Four hundred bushes a year, four per robot, for the rocking pivot that joins two wheels of a delivery robot.

The rocking block is aluminium, 40 mm wide, with a plain 24 mm bore. One bush enters from each face. The fixed steel pin measures 19.97 mm. A shoulder on it and a washer at its end stand 43.3 mm apart and keep the block in place sideways; both are at least 28 mm across.

The pivot rocks 15° each way, slowly but all day, in grit and water, and nobody will grease it. It carries 330 N standing, three times that on landings. The load acts 55 mm outboard of the block's middle, so it also tips the block on the pin.

Slow rocking without grease suits acetal, which does not rust or swell much in water. A plain shape like this is turned and parted from rod.

The tipping load decides the length. Each bush reaches 16 mm into the block, so their middles are 24 mm apart. The tipping adds 330 × 55 / 24 = 756 N to the 165 N that each carries anyway. On a landing that makes 2.8 kN on 20 x 16 mm, or 8.6 MPa, which acetal bears for short moments.

The outside is 24.08 mm for a press fit, with a chamfered end to start it. Pressing closes the bore by about 0.08 mm, so I turn it to 20.15 mm and keep 0.1 mm of running play. A flange of 30 x 1.5 mm takes the side thrust. Two flanges and the block fill 43 mm, which leaves 0.3 mm of float.

CAD program (FreeCAD, mm):

```python
"""Pivot bush."""

import FreeCAD as App
import Part
from FreeCAD import Vector

PIN_D = 20
BUSH_D = 24
BUSH_FLANGE = 1.5


def lathe_section(points):
    """Half a section from (diameter, z)."""
    corners = [Vector(d / 2, 0, z) for d, z in points]
    return Part.Face(Part.makePolygon([*corners, corners[0]]))


BUSH_OUTSIDE = [(BUSH_D - 1, -16), (BUSH_D + 0.08, -15), (BUSH_D + 0.08, 0), (30, 0), (30, BUSH_FLANGE)]
BUSH_BORE = PIN_D + 0.15  # the bush's bore closes by 0.08 as it is pressed in

section = lathe_section([(BUSH_BORE, -16), *BUSH_OUTSIDE, (BUSH_BORE, BUSH_FLANGE)])
bush = section.revolve(Vector(0, 0, 0), Vector(0, 0, 1), 360)

result = bush
Part.show(result)
```
